- Safety lock between a chair's crest rail and one of its posts, should the glue let go while the chair is carried by the rail.
- The rail is oak, 20 mm thick. The post's maple tenon, 11.4 mm across, sits in the middle of that thickness, with about 4 mm of oak in front and behind.
- The pin crosses all three, square to the rail's faces, 14 mm above its lower edge.
- Its hole is drilled through rail and tenon together after gluing, to suit the pin.
- Pull between post and rail: about 480 N, an estimate.
- No metal may show; both faces are sanded and painted.
- Two per chair, so 400 a year.

A length of 4 mm oak dowel needs no shaping beyond a saw cut. It is held on both sides of the tenon, so 480 N is shared by two sections of 12.6 mm², which gives 19 MPa in shear. The usual handbook figure for oak, about 13 MPa, is for shear along the grain. The pin is loaded across its grain, where oak takes at least twice as much, about 26 MPa, so in shear it holds with roughly a third to spare. Crushing is the weak spot: the two cheeks give the pin about 2 × 4 × 4 = 32 mm² to bear on, so 480 N presses 15 MPa, and oak starts to crush across its grain at about 7 MPa. The pin will dent and bend before it shears, and whether it still holds 480 N is open. Before the first batch, pull a joint with the pin glued in but no glue between post and rail to 480 N. If it lets go, change to 5 mm dowel, whose hole takes 44% of the tenon's width, and pull again.

A thicker pin would be stronger but would weaken the post. At 4 mm the hole takes about a third of the tenon's width; at 6 mm it would take more than half.

The pin is 20 mm long, the full thickness of the rail, so it bears in both cheeks and ends flush for sanding and paint. It is glued in, because stock dowel and drilled holes both vary a little and a dry pin could be loose.

CAD program (FreeCAD, mm):

```python
"""Crest pin."""

import FreeCAD as App
import Part
from FreeCAD import Vector

PIN_D = 4
CREST_THICK = 20

result = Part.makeCylinder(PIN_D / 2, CREST_THICK, Vector(0, 0, -CREST_THICK))
Part.show(result)
```
